Design the foot of an adult-size walking robot of up to 75 kg; 200 a year. Measure from the ankle centre, x forward, z up. The floor is at z −50, and 2 mm rubber pads will be glued underneath.

The foot rolls ±20° on an 8 mm pin along x. The pin passes through a steel block 26 mm long and 22 mm high, and its ends are held at x ±23.2. Above, the shin's fork has cheeks at |y| 13.2 to 22, rounded to 14 mm about the cross axis. They must clear the foot at 45° toes down, 30° toes up and full roll.

Two drive rods pull on an 8 mm heel pin along y at x −45, z 4. Their 18 mm wide balls bear at |y| 18 to 36, and their heads are 23 mm across. Worst load: full weight on the ball of the foot, at x 115.

Full weight at x 115 makes 736 × 0.115 = 85 N m, which the heel pin balances with 85 / 0.045 = 1.9 kN. The foot is therefore a lever between toe, ankle and heel. I mill it from 7075-T6 as a truss, with three windows cut straight through, and anodise it.

It is 226 mm long and about 76 mm at its widest, narrowing to the heel. The underside is raised 12 mm in the middle, so that it stands on heel and toe.

Two lugs from x ±13.2 to ±23 hold lined bushes for the roll pin and leave 0.2 mm beside the block. They are only 18 mm wide, and the body drops to z −24 between them, so the shin's cheeks pass in roll. The heel post is 36 mm wide, to meet both balls. Beside it the body is cut down to z −14, 6.5 mm under the rod heads.

CAD program (build123d, mm):

```python
"""Foot."""

import math
from types import SimpleNamespace as Sizes
from build123d import *

X, Y, Z = Vector(1, 0, 0), Vector(0, 1, 0), Vector(0, 0, 1)
CUT, KEEP = Mode.SUBTRACT, Mode.INTERSECT
BOTH = (1, -1)
FAR = 500
SIDE_PLAY = 0.2
SOLE = 50
BALL_PIN = 8
HEEL_PIN = (-45, 4)
BALL_BOSS = 18
ANKLE_CROSS = Sizes(name="Ankle", big=14, small=8, along_big=26, along_small=26, high=22, big_out=22, small_out=23)
HEEL, TOE, FOOT_Y, SOLE_T = -68, 158, 38, 2


def on(axis, level, places):
    """Places of a view along an axis, as points at that level: (y, z) along X, (x, z) along Y, (x, y) along Z."""
    return [Vector(level, u, v) if axis == X else Vector(u, level, v) if axis == Y else Vector(u, v, level) for u, v in places]


def outline(*corners):
    """A face through corners (u, v) or (u, v, radius)."""
    points, runs = [Vector(c[0], c[1]) for c in corners], []
    for k, (c, p) in enumerate(zip(corners, points)):
        a, b = (points[k - 1] - p).normalized(), (points[(k + 1) % len(points)] - p).normalized()
        r, half = c[2] if len(c) > 2 else 0, math.radians(a.get_angle(b)) / 2
        runs.append([p + a * (r / math.tan(half)), p + (a + b).normalized() * (r / math.sin(half) - r), p + b * (r / math.tan(half))] if r else [p])
    return joined(runs)


def joined(runs):
    edges = []
    for run, following in zip(runs, runs[1:] + runs[:1]):
        if len(run) == 3:
            edges.append(Edge.make_three_point_arc(*run))
        if (following[0] - run[-1]).length > 1e-6:
            edges.append(Edge.make_line(run[-1], following[0]))
    return Face(Wire(edges))


def oblong(u0, u1, v0, v1, r=0):
    return outline((u0, v0, r), (u1, v0, r), (u1, v1, r), (u0, v1, r))


def pad(faces, axis, a, b, mode=Mode.ADD):
    """Extrudes faces of the view along an axis, from level a to level b."""
    plane = Plane.YZ.offset(a) if axis == X else Plane.XZ.offset(-a) if axis == Y else Plane.XY.offset(a)
    return extrude([plane * f for f in (faces if isinstance(faces, list) else [faces])], amount=abs(b - a), dir=axis * (b - a), mode=mode)


def pads(faces, axis, a, b, mode=Mode.ADD):
    """The same on both sides of the middle."""
    for side in BOTH:
        pad(faces, axis, side * a, side * b, mode)


def half_section(corners):
    """A face from corners (diameter, z) or (diameter, z, chamfer)."""
    points, broken = [Vector(c[0] / 2, 0, c[1]) for c in corners], []
    for k, (c, p) in enumerate(zip(corners, points)):
        broken += [p + (q - p).normalized() * c[2] for q in (points[k - 1], points[(k + 1) % len(points)])] if len(c) > 2 else [p]
    return Face(Wire.make_polygon(broken))


def sink(points, way, *corners):
    """Cuts a round hollow of that half section at each point."""
    tool = Solid.revolve(half_section(corners), 360, Axis.Z)
    add([Plane(p, z_dir=way).location * tool for p in points], mode=CUT)


def drill(points, way, d, depth):
    sink(points, way, (0, 0), (d, 0), (d, depth), (0, depth))


def footprint():
    return outline((HEEL - 1, -27, 12), (80, -FOOT_Y, 100), (TOE + 1, -FOOT_Y + 5, 18), (TOE + 1, FOOT_Y - 5, 18), (80, FOOT_Y, 100), (HEEL - 1, 27, 12))


low, lug, out = SOLE_T - SOLE, ANKLE_CROSS.along_small / 2 + SIDE_PLAY, ANKLE_CROSS.small_out
post = (HEEL_PIN[0] - 10, HEEL_PIN[0] + 10, HEEL_PIN[1] + 10)
side_view = outline((HEEL, low, 3), (-32, low, 6), (-14, low + 12, 12), (22, low + 12, 30), (72, low, 30), (TOE, low, 2), (TOE, low + 6, 3), (out, -9, 4.2), (out, 10), (lug, 10), (lug, -24, 4.2),
                    (-lug, -24, 4.2), (-lug, 10), (-out, 10), (-out, -14, 4.2), (post[1], -14, 4.2), (post[1], post[2], 9.5), (post[0], post[2], 9.5), (post[0], -14, 6), (HEEL, -26, 8))
windows = [outline((HEEL + 4, low + 4, 4.2), (-34, low + 4, 4.2), (-20, -30, 4.2), (-40, -19, 4.2), (HEEL + 4, -26, 4.2)),
           outline((20, low + 16.5, 4.2), (72, low + 5, 4.2), (20, -12, 4.2)), outline((40, -17.5, 4.2), (76, low + 3.5, 4.2), (TOE - 3, low + 3.5, 4.2))]
with BuildPart() as foot:
    pad(side_view, Y, -FOOT_Y, FOOT_Y)
    pad(windows, Y, -FOOT_Y, FOOT_Y, CUT)
    pad(footprint(), Z, -FAR, FAR, KEEP)
    pads(outline((-out - 6, 30), (-out - 6, -14), (-19, -14, 3), (-lug - 1, -24, 4.2), (lug + 1, -24, 4.2), (18, -8, 3), (out + 6, -8), (out + 6, 30)), Y, 9, FAR, CUT)
    pads(oblong(HEEL, -out - 6, -14, 30), Y, BALL_BOSS, FAR, CUT)
    drill([X * out], -X, ANKLE_CROSS.small + 2, 2 * out)
    drill(on(Y, -50, [HEEL_PIN]), Y, BALL_PIN, FAR)

result = foot.part
```
